A router stores eight tools around a flat disc. Each sits in an open holder that the spindle pushes it into and pulls it out of sideways.

- Tools have HSK-63F shanks with a 63 mm flange. Its gripper groove is a 60 degree V, 55 mm in diameter and 3.75 mm wide at the root.
- The tool's axis stands 50 mm beyond the disc's edge.
- The disc has two M5 threads for each holder, 65 mm inward of the tool's axis and 26 mm apart.
- The heaviest tool weighs 5 kg. It must stay put while the disc turns and the slide stops, with no power or air.
- The hardened flange must not be scratched, and chips will get in.
- 320 a year.

Springy jaws can hold a tool without power, and a plastic won't mark the flange. Acetal slides well and bends far without cracking. The outline is milled from 10 mm plate, then the jaws are bevelled from both sides. A laser would melt and taper the edge of acetal this thick, and the fumes contain formaldehyde.

The bevels leave a rib 3.5 mm thick at the tip, which enters the 3.75 mm groove and carries the tool by the groove's flanks. The rib's bore is 55 mm, but its mouth is only 50, so each jaw must give 2.5 mm. Lead-ins at 25 degrees open the jaws as the tool arrives. A slit, 10 mm wide, runs back from the bore and makes each jaw a longer spring. Holding force is estimated at 200 N, to be tested, against a weight of 49 N.

At the disc's edge the weight bends 38 mm of plate: 49 x 50 / (38 x 10² / 6) = 4 MPa. Two 5.5 mm holes take the screws.

The model, in OpenSCAD:

```openscad
// Tool fork. Its jaws are bevelled from both sides to a rib that lies in the tool's groove.

$fn = 96;
eps = 0.01;

CLEAR_5 = 5.5;
HSK_GROOVE = 55;
HSK_FLANK = tan(30);
TOOL_FORK_T = 10;
TOOL_FORK_HOLES = [[-65, -13], [-65, 13]];
RIB_TIP = 3.5;
JAW_OUT = 38;
JAW_END = 22;
BARB = 2.5;
// the slit makes each jaw a long spring; their barbs, at 25 degrees, draw a tool home and keep it with about 200 N
JAW_SLIT = 10;
JAW_ROOT = -52;

MOUTH = HSK_GROOVE / 2 - BARB; // the jaws spring over the tool's groove
JAW_LEAD = [[sqrt(pow(HSK_GROOVE / 2, 2) - pow(MOUTH, 2)), MOUTH], [JAW_END, MOUTH + 5]];
RIB_BEVEL = (TOOL_FORK_T - RIB_TIP) / 2;

half = concat(JAW_LEAD, [[JAW_END, JAW_OUT], [-22, JAW_OUT], [-45, 24], [-78, 24]]);
reach = RIB_BEVEL / HSK_FLANK;

module outline() {
    polygon(concat(half, [for (i = [len(half) - 1 : -1 : 0]) [half[i][0], -half[i][1]]]));
}

// The space that leaves the rib, from x = inner to the rib's tip at x = 0.
module rib_cut(inner) {
    polygon([
        [inner, -eps],
        [reach, -eps],
        [reach, 0],
        [0, RIB_BEVEL],
        [0, TOOL_FORK_T - RIB_BEVEL],
        [reach, TOOL_FORK_T],
        [reach, TOOL_FORK_T + eps],
        [inner, TOOL_FORK_T + eps]
    ]);
}

module lead_bevel() {
    barb = JAW_LEAD[0];
    along = JAW_LEAD[1] - barb;
    translate([barb[0], barb[1], 0])
        rotate([0, 0, atan2(along[1], along[0])])
            translate([-5, 0, 0])
                rotate([90, 0, 90])
                    linear_extrude(height = JAW_END + 5)
                        rib_cut(-1);
}

module slit() {
    translate([0, 0, -eps])
        linear_extrude(height = TOOL_FORK_T + 2 * eps)
            offset(r = 4)
                offset(delta = -4)
                    translate([JAW_ROOT, -JAW_SLIT / 2])
                        square([-JAW_ROOT, JAW_SLIT]);
}

difference() {
    linear_extrude(height = TOOL_FORK_T)
        outline();

    rotate_extrude($fn = 240)
        translate([HSK_GROOVE / 2, 0])
            rib_cut(-HSK_GROOVE / 2);

    for (side = [0, 1])
        mirror([0, side, 0])
            lead_bevel();

    slit();

    for (p = TOOL_FORK_HOLES)
        translate([p[0], p[1], -eps])
            cylinder(d = CLEAR_5, h = TOOL_FORK_T + 2 * eps);
}
```
